A cable harness passes through the hollow shoulder reducer of a robot arm. We need the liner that keeps the gear grease away from it.

Measure from the reducer's output face, going inward. The output carrier turns with the liner. It has a recess 63 mm across and 3 deep, then a 51 mm bore to depth 30, with a 0.5 mm chamfer at the bore's mouth. The lower arm's flat seat closes over that face, with a hole of about 46 mm for the cables. Beyond the carrier, fast-turning gears with 52 mm bores surround the liner. At depth 96 to 104 a lip seal for a 50 mm shaft sits in the fixed housing and is pushed over the liner's end at assembly. The liner may reach depth 110.

The joint swings 260° at up to 210°/s. The cables need at least 40 mm clear, and they rub. 4,000 a year.

The seal wants a 50 mm track and the cables want 40 mm, so a 44 mm bore leaves a 3 mm wall. The gears' 52 mm bores then clear the tube by 1 mm all round.

C45 steel, turned from tube, can be ground on both the seat and the seal track. At 210°/s the lip slides at only 0.09 m/s, but even a slow lip wants a track of at least 45 HRC, and C45 as turned has only about 200 HB, far below that. So the track is induction hardened from depth 95 to 105 before it is ground.

The seat is 51.05 mm, 0.05 over the carrier's bore, and grips by its press fit alone. A 62 mm lip, 2.9 thick, lies in the recess 0.1 mm below the carrier's face, and the arm's seat traps it there, so the tube can't creep out by more than 0.15 mm. A lip of the full 3 mm would have nothing to spare: only 0.05 mm too thick, it would hold the arm off the carrier that drives it. At 2.9 mm, within 0.05 either way, the thickest lip still leaves 0.05 mm free. Past the seat the tube steps down to 50 mm and stays clear of the turning gears.

It ends at 108. The last 3.75 mm is a 25° cone, 1.75 deep, which opens the seal's lip without cutting it and begins just beyond the seal. The bore is smooth from end to end.

The model, in CadQuery:

```python
"""J2 guard tube."""

import math
import cadquery as cq

LEAD_IN = 0.5
TUBE_GRIP = 0.05
SEAL_LEAD_ANGLE = 25  # ISO 6194: the cone on which a shaft enters its lip seal
TUBE_LIP = (6, 3)
LIP_GAP = 0.1  # the lip lies so far below the carrier's face, so that the arm seats on the carrier alone

bore, d = 44, 50
length = 108
grip_end = 29
drop = 1.75
run = drop / math.tan(math.radians(SEAL_LEAD_ANGLE))

r_bore, r = bore / 2, d / 2
r_lip = r + TUBE_LIP[0]
r_grip = (d + 1 + TUBE_GRIP) / 2

profile = [
    (r_bore + LEAD_IN, LIP_GAP),
    (r_lip - LEAD_IN, LIP_GAP),
    (r_lip, LIP_GAP + LEAD_IN),
    (r_lip, TUBE_LIP[1] - LEAD_IN),
    (r_lip - LEAD_IN, TUBE_LIP[1]),
    (r_grip, TUBE_LIP[1]),
    (r_grip, grip_end),
    (r, grip_end),
    (r, length - run),
    (r - drop, length),
    (r_bore + LEAD_IN, length),
    (r_bore, length - LEAD_IN),
    (r_bore, LIP_GAP + LEAD_IN),
]

result = cq.Workplane("XZ").polyline(profile).close().revolve(360, (0, 0), (0, 1))
```
